A benchtop dispensing robot has a box-shaped base, and this part is its left side. It also carries one column of the gantry. Measure from the outer face, the lower edge and mid length.

- Cross plates close both ends, 476 mm apart. Each brings two M5 screws (10 mm in, 22 and 88 mm up) and two 4 mm dowels (10 in, 31 and 79 up), which stand out 5 mm.
- The column lies on the outer face: M6 screws 159 and 204 mm to the rear, 22 and 88 up; 4 mm dowels 204 to the rear, 12 and 99 up, standing out 5 mm.
- Cables pass into the column through a 30 mm square, centred 181.5 to the rear and 55 up.
- Floor below: M4 at 0 and ±130 mm, feet on M5 at ±205, all 22 in.
- A painted 2 mm deck sheet must slide out to the rear; the deck is 110 up.
- The column brings 150 N down and, when the head strikes its end stop, 105 N m sideways.
- 400 a year.

Every neighbour except the column's cable opening meets the same section along the length, so I extrude it in 6063-T6, saw it to 476 mm and powder coat it.

- The wall is 5 mm. Two ribs make it 16 mm thick where screws enter, so the column's M6 threads are 16 mm long. The 105 N m over 66 mm of screw spacing is 1,590 N, shared by two screws.
- The same ribs take the M5 threads and dowel holes in the ends. One section thus serves both directions.
- The ribs leave 37 mm between them, and the 30 mm cable window fits there without cutting either.
- A foot flange 30 mm wide and 7 mm thick takes floor and feet.
- The top flange is 26 mm wide. A groove 2.6 mm high and 5 mm deep in its edge holds the deck sheet, with room for paint on both parts, and is open at the rear.
- Dowel holes are 4.03 mm, a sliding fit.

The model, in build123d:

```python
"""Left side rail."""

import itertools
import math
from functools import cache
from build123d import *

DOWN = (0, 0, -1)
RIGHT = (1, 0, 0)
BACK = (0, 1, 0)
FRONT = (0, -1, 0)
CUT = Mode.SUBTRACT
G18 = 9.73  # ISO 228 pipe thread G1/8
PITCH = {3: 0.5, 4: 0.7, 5: 0.8, 6: 1, 10: 1, 15: 1.5, 16: 1, 22: 1, 30: 1.5, 51: 1, 54: 1.5, G18: 0.907}
DOWEL_SLIP = 4.03
DOWEL_ROOM = 6
LEAD_IN = 0.3
DECK_L = 476
DECK_Z = 130
FOOT_H = 18
FOOT_Y = 205
FLOOR_T = 2
FRAME_Z = FOOT_H + FLOOR_T
FRAME_H = DECK_Z - FRAME_Z
SIDE_WALL, SIDE_TOP, SIDE_FOOT, SIDE_FLANGE = 5, 26, 30, 7
SIDE_SCREW_ZS, SIDE_DOWEL_ZS, SIDE_RIB_W, SIDE_RIB_H, SIDE_PORT_X = (22, 88), (31, 79), 16, 20, 10
GROOVE_LIP = 1.6
GROOVE_H = 2.6
GROOVE_DEPTH = 5
FLOOR_SCREW_IN = 22
FLOOR_SCREW_YS = (-130, 0, 130)
CABLE_WINDOW, CABLE_WINDOW_Z = 30, 55  # from the base into each column
COLUMN_W = 85
COLUMN_FRONT = 139
COLUMN_Y = COLUMN_FRONT + COLUMN_W / 2
COLUMN_WEB_Y = 22.5
COLUMN_DOWEL_ZS = (12, 99)


def pm(half, about=0):
    return about - half, about + half


def grid(*axes):
    """All points that the values given for each axis combine to."""
    return list(itertools.product(*(a if isinstance(a, (tuple, list)) else (a,) for a in axes)))


def spots(way, points, frame=Location()):
    """Places whose z looks along way."""
    return [frame * Plane(p, x_dir=BACK if way[0] else RIGHT, z_dir=way).location for p in points]


def below(way, points, depth):
    return [Vector(p) - Vector(way) * depth for p in points]


def core(size):
    return round(size - PITCH[size], 1)


def patch(xs, ys, radius=0, mode=Mode.ADD):
    """A rectangle in a sketch, between two limits each way."""
    with Locations((sum(xs) / 2, sum(ys) / 2)):
        w, h = abs(xs[1] - xs[0]), abs(ys[1] - ys[0])
        RectangleRounded(w, h, radius, mode=mode) if radius else Rectangle(w, h, mode=mode)


def corners(sketch, points):
    return [v for v in sketch.vertices() if any(math.dist((v.X, v.Y), p) < 0.01 for p in points)]


def sink(way, points, d, angle=90):
    depth = d / 2 / math.tan(math.radians(angle / 2))
    with Locations(*spots(way, below(way, points, depth / 2))):
        Cone(0, d / 2, depth, mode=CUT)


def drill(way, points, d, depth, blind=False):
    """Holes into the face that looks along way."""
    with Locations(*spots(way, below(way, points, depth / 2))):
        Cylinder(d / 2, depth, mode=CUT)
    if blind:
        sink(way, below(way, points, depth), d, 118)


def tap(way, points, size, depth, blind=True):
    drill(way, points, size, depth)
    if blind:
        drill(way, points, core(size), depth + round(2 * PITCH[size], 1), blind=True)


def ream(way, points, d, depth, blind=False):
    drill(way, points, d, depth)
    sink(way, points, d + 2 * LEAD_IN)
    if blind:
        drill(way, points, round(d - 0.2, 1), depth + 1, blind=True)


def pin_holes(way, points, d, depth):
    """Blind dowel holes in the end of a profile."""
    drill(way, points, d, depth, blind=True)
    sink(way, points, d + 2 * LEAD_IN)


def side_rail_section():
    with BuildSketch() as section:
        patch((-SIDE_WALL, 0), (0, FRAME_H))
        patch((-SIDE_TOP, 0), (FRAME_H - SIDE_FLANGE, FRAME_H))
        patch((-SIDE_FOOT, 0), (0, SIDE_FLANGE))
        for zs in zip(SIDE_SCREW_ZS, SIDE_DOWEL_ZS):
            patch((-SIDE_RIB_W, 0), pm(SIDE_RIB_H / 2, sum(zs) / 2), 2)
        patch((-SIDE_TOP, GROOVE_DEPTH - SIDE_TOP), (FRAME_H - GROOVE_LIP - GROOVE_H, FRAME_H - GROOVE_LIP), mode=CUT)
        fillet(corners(section, [(0, FRAME_H), *grid(-SIDE_WALL, (SIDE_FLANGE, FRAME_H - SIDE_FLANGE))]), 1.5)
    return section.sketch


@cache
def side_rail():
    with BuildPart() as rail:
        extrude(Plane.XZ * side_rail_section(), amount=DECK_L / 2, both=True)
        with BuildSketch(Plane.YZ):
            patch(pm(CABLE_WINDOW / 2, COLUMN_Y), pm(CABLE_WINDOW / 2, CABLE_WINDOW_Z), 3.5)
        extrude(amount=-SIDE_WALL, mode=CUT)
        for way in (FRONT, BACK):
            tap(way, grid(-SIDE_PORT_X, way[1] * DECK_L / 2, SIDE_SCREW_ZS), 5, 12)
            pin_holes(way, grid(-SIDE_PORT_X, way[1] * DECK_L / 2, SIDE_DOWEL_ZS), DOWEL_SLIP, DOWEL_ROOM)
        ream(RIGHT, grid(0, COLUMN_Y + COLUMN_WEB_Y, COLUMN_DOWEL_ZS), DOWEL_SLIP, SIDE_WALL)
        tap(RIGHT, grid(0, pm(COLUMN_WEB_Y, COLUMN_Y), SIDE_SCREW_ZS), 6, SIDE_RIB_W, blind=False)
        tap(DOWN, grid(-FLOOR_SCREW_IN, FLOOR_SCREW_YS, 0), 4, SIDE_FLANGE, blind=False)
        tap(DOWN, grid(-FLOOR_SCREW_IN, pm(FOOT_Y), 0), 5, SIDE_FLANGE, blind=False)
    return rail.part


right = side_rail()
with BuildPart() as rail:
    mirror(right, about=Plane.YZ)

result = rail.part
```
